Two of these lugs anchor the rear link of a combat robot's lifting arm to its base plate, one on each side of the link. The pin is 16 mm in diameter and its axis lies 16 mm above the plate; in each lug's middle plane it has a groove 5.6 wide and 14.4 in diameter. The link is 19.05 thick and needs 0.6 of play on each side. At the start of a lift the link pulls each lug with 8.1 kN, rearward and 5.75° upward. As the arm rises the pull turns upright and falls below 1 kN a lug. The base is 4.76 mm aluminium and can be drilled anywhere from 80 mm behind the axis to 100 mm ahead of it, where cables cross. The arm is rammed in use. Two are needed a year.

The pull is almost level and close to the plate, so shear at the foot matters more than tipping. I cut the lug by water jet from 19.05 mm 7075 plate, since a laser leaves fine cracks in the edge of this alloy. The foot is then milled square to the lug's sides, so that both bores line up on the pin.

- Three 5 mm dowels take the shear: 8,100 / 3 = 2.7 kN each, or 138 MPa. Their seats are drilled and reamed through the base with the lug screwed down, so all three share the load.
- The foot runs from 72 mm behind the axis to 96 ahead. A rearward pull lifts the front end, so three of the five M6 screws stand there. The foremost carries only about 0.55 kN.
- Round the pin the outline has a radius of 18 mm, which leaves 10 mm of metal over the bore. It tapers to low ends, where little load remains.
- An M5 thread from the top takes a set screw whose tip stands in the pin's groove and stops it from wandering.

CAD program (build123d, mm):

```python
"""Anchor lug, drawn flat from the pin's axis: x runs ahead, y up from the base and z through the thickness.

So AHEAD and BACK point up and down on the fitted lug, and DOWN points through its thickness.
"""

import math
from collections import namedtuple
from build123d import *

THREAD = {3: 0.5, 4: 0.7, 5: 0.8, 6: 1.0, 8: 1.0, 10: 1.0, 16: 1.5, 20: 1.0}  # pitches; M8 and larger are fine
CLEAR = {3: 3.4, 4: 4.5, 5: 5.5, 6: 6.6}
SINK = 2.24  # ISO 10642 head, in diameters
EDGE_THREAD = 14  # depth of the tapped holes in a plate's edge
BORE_LEAD = 0.3
DOWEL_D = 5
DOWEL_DEPTH = 8
DOWEL_FIT = 0.02
CLEARANCE = 12.7
BASE_T = 4.76
FLOOR = CLEARANCE + BASE_T
SHAFT_Y, SHAFT_Z = 508, 40.5
LINK = 533.4
LINK_REST = 5.75
LINK_RUN, LINK_RISE = LINK * math.cos(math.radians(LINK_REST)), LINK * math.sin(math.radians(LINK_REST))
UPPER = (SHAFT_Y - LINK_RUN, SHAFT_Z + LINK_RISE)
REAR = (-406.4, UPPER[1] - 7)
ANCHOR = (REAR[0] + LINK_RUN, REAR[1] - LINK_RISE)
REAR_LINK_T = 19.05
PIN_D = 16
ANCHOR_FEET, ANCHOR_DOWELS, ANCHOR_ENDS, ANCHOR_R = (-62, -32, 30, 58, 86), (-47, 44, 72), (-72, 96), 18


def polar(radius, degrees, centre=(0, 0)):
    return centre[0] + radius * math.cos(math.radians(degrees)), centre[1] + radius * math.sin(math.radians(degrees))


def outline(*corners):
    """A face inside a taut band laid anticlockwise round circles (x, y, r); a negative r is hollow, none is a sharp corner."""
    corners = [(*c, 0)[:3] for c in corners]
    runs = []
    for a, b in zip(corners, corners[1:] + corners[:1]):
        out = math.degrees(math.atan2(b[1] - a[1], b[0] - a[0]) - math.asin((b[2] - a[2]) / math.dist(a[:2], b[:2]))) - 90
        runs.append((polar(a[2], out, a), polar(b[2], out, b), out))
    edges = []
    for before, c, after in zip(runs[-1:] + runs, corners, runs):
        if c[2]:
            turn = (after[2] - before[2]) % 360 - 360 * (c[2] < 0)
            edges.append(Edge.make_three_point_arc(before[1], polar(c[2], before[2] + turn / 2, c), after[0]))
        edges.append(Edge.make_line(*after[:2]))
    return Face(Wire(edges))


def rise(face, z0, z1, mode=Mode.ADD, plane=Plane.XY):
    """Extrudes a sketch from z0 to z1 along the plane's normal."""
    extrude(plane.offset(z0) * face, z1 - z0, dir=plane.z_dir, mode=mode)


Bore = namedtuple("Bore", "kind at along d depth")
DOWN = (0, 0, -1)
AHEAD = (0, 1, 0)
BACK = (0, -1, 0)


def core_of(bore):
    """Diameter and full depth of the drilled hole under a blind thread or seat."""
    if bore.kind == "seat":
        return round(bore.d - 0.2, 1), bore.depth + 0.5
    return round(bore.d - THREAD[bore.d], 1), bore.depth + 2.5 * THREAD[bore.d]


def drill(bores):
    cutters = []
    for b in bores:
        line = [(b.d / 2, 0), (b.d / 2, b.depth), (0, b.depth)]
        if b.kind == "sunk":
            line = [(SINK * b.d / 2, 0), (CLEAR[b.d] / 2, (SINK * b.d - CLEAR[b.d]) / 2), (CLEAR[b.d] / 2, b.depth), (0, b.depth)]
        if b.kind in ("blind", "seat"):
            d, depth = core_of(b)
            line[2:] = [(d / 2, b.depth), (d / 2, depth), (0, depth + 0.3 * d)]
        if b.kind in ("ream", "seat", "lead"):
            line[:1] = [(b.d / 2 + BORE_LEAD, 0), (b.d / 2, BORE_LEAD)]
        section = Face(Wire.make_polygon([(0, 0, 0), *((r, 0, z) for r, z in line)]))
        cutters.append(Plane(b.at, z_dir=b.along) * Solid.revolve(section, 360, Axis.Z))
    if cutters:
        add(cutters, mode=Mode.SUBTRACT)


Plate = namedtuple("Plate", "face t bores windows", defaults=[(), ()])


def through(kind, d, t, spots):
    return [Bore(kind, (x, y, t), DOWN, d, t) for x, y in spots]


def feet(t, places, d=5, floor=FLOOR):
    return [Bore("blind", (x, floor, t / 2), AHEAD, d, EDGE_THREAD) for x in places]


def dowel_seat(at, along):
    return Bore("seat", at, along, DOWEL_D + DOWEL_FIT, DOWEL_DEPTH)


def dowels(t, places, floor=FLOOR):
    return [dowel_seat((x, floor, t / 2), AHEAD) for x in places]


ANCHOR_FLOOR = FLOOR - ANCHOR[1]
ANCHOR_LUG = Plate(outline(*((y, ANCHOR_FLOOR) for y in ANCHOR_ENDS), (ANCHOR_ENDS[1] - 5, 2, 5), (0, 0, ANCHOR_R), (ANCHOR_ENDS[0] + 5, 2, 5)), REAR_LINK_T,
                   feet(REAR_LINK_T, ANCHOR_FEET, 6, ANCHOR_FLOOR) + dowels(REAR_LINK_T, ANCHOR_DOWELS, ANCHOR_FLOOR)
                   + through("ream", PIN_D, REAR_LINK_T, [(0, 0)]) + [Bore("tap", (0, ANCHOR_R, REAR_LINK_T / 2), BACK, 5, ANCHOR_R - 4)])
flat = ANCHOR_LUG

with BuildPart() as piece:
    rise(flat.face, 0, flat.t)
    for window in flat.windows:
        rise(window, 0, flat.t, Mode.SUBTRACT)
    drill(flat.bores)

result = piece.part
```
